Service fitters swap the motor of a geared drive on site. The part wanted here closes the gear case and offers the motor its standard face. Measure from the joint with the case, on the motor's axis.

- Gear case: 54 mm bore, 19 mm deep, and six M5 threads on 64, two of them level with the axis. For 20 mm behind the joint, its outside stays 5 mm clear of the axes of the motor's M6 threads.
- Motor, IEC 71 B14: face at 18.5 mm, 105 mm across, with a 70 mm spigot 2.5 mm high and four M6 threads, 12 mm deep, on 85, at 45 degrees to the level.
- Input shaft: ball bearing 25 x 47 x 12, from -5 to 7 mm. Seal 25 x 40 x 7, from 8.5 to 15.5 mm.
- Loads: 2.5 Nm, 200 N of thrust toward the motor, and the motor's overhanging weight.
- Oil stays in for life; outside there is dust and hosing.
- 4,000 a year are needed.

Two bolted joints lie 18.5 mm apart, and the motor's must open without disturbing the other.

So the six M5 screws to the gear case go in from the motor's side and sink into wells. Their heads end 2 mm below the motor's spigot. The motor's own M6 bolts come from behind, through a rim 10.5 mm thick. A 20 mm bolt then has 9.5 mm in the motor's thread. Its head slides past the case with a flat toward it, but can't turn there: it is 11 mm across the corners, and 5 mm from the axis is too little. So the fitter starts the bolts with the motor held 6 mm off its seat. Their heads then reach 7.5 mm behind the rim and turn freely in the 8 mm between rim and joint. When the bolts are undone, the motor must come away with them by as much. Two notches in the rim let a lever part the faces when the spigot sticks.

It is an A380 die casting, turned from both sides; the volume pays for the die. The 54 mm spigot and the bearing's seat face the same way and can be turned in one holding, which keeps the shaft true to the case. The spigot is 7 mm long and carries an O-ring. A shoulder behind the bearing takes the thrust.

Between the motor's bolts, pockets 6.5 mm deep leave 4 mm of metal, so the rim has no thick lumps.

The part in CadQuery (millimetres):

```python
"""Motor flange. Z runs along the motor's axis, toward the motor; the joint with the gear case is at z = 77."""

from math import radians, tan
import cadquery as cq

STOCK, EDGE = 0.5, 0.4  # machining stock on die castings; chamfer of turned edges
PLAY = 0.04
END_PLAY = 0.2  # of a shaft between its two ball bearings
SEAL_LEAD = 1
GROOVE_W = 2.7
GROOVE_DEEP = 1.5
BALL = {6005: (25, 47, 12)}  # ISO 15

BELL_NOTCH = (16.5, 6, 3)
STAGE_END = 77
STAGE_LONG = 95.5
PINION_BEARINGS = (46, 72)
BELL_SPIGOT, BELL_START, BELL_CIRCLE, BELL_BACK, BELL_SEAT, BELL_FLOOR = 54, 70, 64, 85, 86, 92.5
FACE_D = 105
FACE_CIRCLE = 85
FACE_SPIGOT = 70


def revolved(points):
    """The solid of a section (r, z), turned about the Z axis."""
    return cq.Workplane("XZ").polyline(points).close().revolve(360, (0, 0, 0), (0, 1, 0))


def within(profile):
    """All between a profile and its axis: a shaft, or the room of a bore."""
    return revolved([(0, profile[0][1]), *profile, (0, profile[-1][1])])


def beyond(profile):
    """The stock outside a spigot's profile."""
    (r0, z0), (r1, z1) = profile[0], profile[-1]
    z = z0 + (2 if z0 > z1 else -2)
    return revolved([(r0, z), *profile, (r1, z)])


def ring(inner, outer, z, high):
    return cq.Workplane("XY", origin=(0, 0, z)).circle(outer / 2).circle(inner / 2).extrude(high)


def under(z):
    return cq.Workplane(cq.Plane(origin=(0, 0, z), xDir=(1, 0, 0), normal=(0, 0, -1)))


def lobed_neck(z, d, lobe, long):
    """A flange's neck with a lobe for each screw, hanging from z."""
    places = cq.Workplane("XY").polygon(6, d).vertices().vals() if False else None
    points = [cq.Vector(d / 2, 0, 0).toTuple()[:2]]
    points = [
        (cq.Location((0, 0, 0), (0, 0, 1), 60 * k) * cq.Location((d / 2, 0, 0))).toTuple()[0][:2]
        for k in range(6)
    ]
    flat = (
        cq.Sketch()
        .circle(d / 2)
        .push(points)
        .circle(lobe)
        .reset()
        .clean()
        .vertices()
        .fillet(2)
    )
    return under(z).placeSketch(flat).extrude(long, taper=1.5)


def flange_pockets(face, inner, outer, deep):
    """Cored pockets between a flange's four bolt holes"""
    flat = (
        cq.Sketch()
        .circle(outer)
        .circle(inner, mode="s")
        .rect(3 * outer, 14, angle=45, mode="s")
        .rect(3 * outer, 14, angle=135, mode="s")
        .clean()
        .vertices()
        .fillet(2)
    )
    return under(face).placeSketch(flat).extrude(deep, taper=4)


def screw_wells(d, face):
    """Cored wells for the heads of socket screws"""
    high = face - BELL_SEAT
    well = cq.Solid.makeCone(d / 2, d / 2 + 0.03 * high, high)
    return (
        cq.Workplane("XY", origin=(0, 0, BELL_SEAT))
        .polarArray(BELL_CIRCLE / 2, 0, 360, 6)
        .eachpoint(well)
    )


SPIGOT_R = (BELL_SPIGOT - PLAY) / 2
BELL_TURNED = [
    (22, BELL_START),
    (SPIGOT_R - EDGE, BELL_START),
    (SPIGOT_R, BELL_START + EDGE),
    (SPIGOT_R, STAGE_END),
    (41, STAGE_END),
]
BEARING_R, BEARING_END = BALL[6005][1] / 2, PINION_BEARINGS[1] + BALL[6005][2] + END_PLAY
BELL_BORED = [
    (BEARING_R + EDGE, BELL_START),
    (BEARING_R, BELL_START + EDGE),
    (BEARING_R, BEARING_END),
    (20 + EDGE, BEARING_END),
    (20, BEARING_END + EDGE),
    (20, BELL_FLOOR + STOCK),
]
BELL_RECESS = [
    (FACE_SPIGOT / 2 + EDGE, STAGE_LONG),
    (FACE_SPIGOT / 2, STAGE_LONG - EDGE),
    (FACE_SPIGOT / 2, BELL_FLOOR),
    (20 + SEAL_LEAD * tan(radians(20)), BELL_FLOOR),  # 20 degree lead-in
    (20, BELL_FLOOR - SEAL_LEAD),
]


def motor_flange_casting():
    face, floor = STAGE_LONG + STOCK, STAGE_LONG - 2.5
    wide, high, taper = BELL_NOTCH
    notches = (
        under(face)
        .pushPoints([(-FACE_D / 2, 0), (FACE_D / 2, 0)])
        .rect(14, wide)
        .extrude(high, taper=taper)
    )
    return (
        within([(FACE_D / 2 - 0.3, BELL_BACK), (FACE_D / 2, face)])
        .faces("<Z")
        .edges()
        .fillet(0.8)
        .union(lobed_neck(BELL_BACK, BELL_CIRCLE, 5.5, BELL_BACK - STAGE_END + STOCK))
        .union(within([(27.3, BELL_START - STOCK), (27.6, STAGE_END)]))
        .cut(within([(34.6, face), (34.4, floor), (30, floor), (29.6, 87), (23.4, 87), (23, floor), (19.3, floor),
                     (19.7, 83.5), (22.8, 83.5), (23.2, BELL_START - STOCK)]))
        .cut(flange_pockets(face, 39.5, 49, 7))
        .cut(screw_wells(9.3, face))
        .cut(notches)  # pry notches
    )


neck_holes = (
    under(BELL_SEAT + STOCK)
    .polarArray(BELL_CIRCLE / 2, 0, 360, 6)
    .circle(5.5 / 2)
    .extrude(10 + STOCK)
)
face_holes = (
    under(STAGE_LONG + STOCK)
    .polarArray(FACE_CIRCLE / 2, 45, 360, 4)
    .circle(6.6 / 2)
    .extrude(11 + STOCK)
)

result = (
    motor_flange_casting()
    .cut(beyond(BELL_TURNED))
    .cut(within(BELL_BORED))
    .cut(ring(BELL_SPIGOT - 2 * GROOVE_DEEP, BELL_SPIGOT, 73.2 - GROOVE_W / 2, GROOVE_W))
    .cut(ring(2, FACE_D + 2, STAGE_LONG, 1))
    .cut(within(BELL_RECESS))
    .cut(neck_holes)
    .cut(face_holes)
)
```
